- Seals a plastic connector box to the flat, painted top of a motor frame against coolant and hose-down, IP67.
- Datum: the box's vertical axis, x toward the shaft.
- Box foot: a wall 2 mm thick. Its outside lies at x = 29 in front, x = -24.8 behind and y = ±24.8, with 4 mm corners.
- Metal sleeves 4 mm across stand on the frame at (±19.8, ±19.8) round the screws. They hold the box 1.5 mm above the frame. Nothing presses on the gasket near them.
- Sheet, box and sleeves together can stray by 0.35 mm.
- Keep clear inside: a plug slot from x = -20.1 to -15.1 and y = -8.75 to 10.25, an earth terminal of 8 mm at (-9.5, 17), and a locating peg at (24.3, -10).
- 20,000 a year.

Nitrile stands oil and coolant, and a flat shape can be cut from sheet on a steel-rule die. The sheet is 2 mm thick. In the 1.5 mm gap it is squeezed by 0.5 mm, and with 0.35 mm of error it still keeps 0.15 mm.

The band under the wall is 2.8 mm wide, 0.4 mm more than the wall on each side, so the foot stays on rubber if the gasket shifts a little. In each corner it widens into an ear with a 3.8 mm hole. The 4 mm sleeves stretch these holes, and that holds the gasket in place while the box is lowered.

The ears are the weak spot: nothing squeezes them, so they and the sleeves' feet must be bedded in sealant to stop water that runs down the screws. The window between them leaves plug, earth terminal and peg free.

The model, in build123d:

```python
"""Box gasket."""

import math
from build123d import *

SIZE = 100  # across the flange and the frame
HALF = SIZE / 2
BOX_GASKET_T, BOX_GASKET_SET = 2, 1.5  # 50 Shore; sheet, box and sleeves together stray by 0.35 at most
BOX_SCREW = 19.8  # from the box's vertical axis, both ways
BOX_FOOT = HALF + BOX_GASKET_SET
BOX_HIGH = 85 - BOX_FOOT
BOX_ROWS = [(0, 24.8, 29), (5, 24.7, 28.9), (20.5, 24.3, 24.3), (BOX_HIGH, 24, 24)]  # height; to the sides and back; to the front
BOX_CORNER = 4
BOX_WALL = 2
SLEEVE_D = 4


def turned(point, angle):
    """A point in the plane, turned about the origin."""
    c, s = math.cos(math.radians(angle)), math.sin(math.radians(angle))
    return (point[0] * c - point[1] * s, point[0] * s + point[1] * c)


def pinwheel(point):
    return [turned(point, 90 * k) for k in range(4)]


BOX_SCREWS = pinwheel((BOX_SCREW, BOX_SCREW))


def box_outline(z, side, front, inset=0):
    with BuildSketch(Plane.XY.offset(z)) as outline:
        with Locations(((front - side) / 2, 0)):
            RectangleRounded(front + side - 2 * inset, 2 * (side - inset), BOX_CORNER - inset)
    return outline.sketch


_, side, front = BOX_ROWS[0]
with BuildPart() as gasket:
    with BuildSketch():
        add(box_outline(0, side, front, -0.4))
        with BuildSketch(mode=Mode.SUBTRACT) as window:
            add(box_outline(0, side, front, BOX_WALL + 0.4))
            with PolarLocations(0, 4), Locations((BOX_SCREW + 5, BOX_SCREW + 5)):
                RectangleRounded(18.8, 18.8, 4.4, mode=Mode.SUBTRACT)
            fillet(window.vertices().filter_by(lambda v: max(abs(v.X), abs(v.Y)) > BOX_SCREW + 1), 0.5)
        with Locations(*BOX_SCREWS):  # its ears hug the sleeves' feet
            Circle((SLEEVE_D - 0.2) / 2, mode=Mode.SUBTRACT)
    extrude(amount=BOX_GASKET_T)

result = gasket.part
```
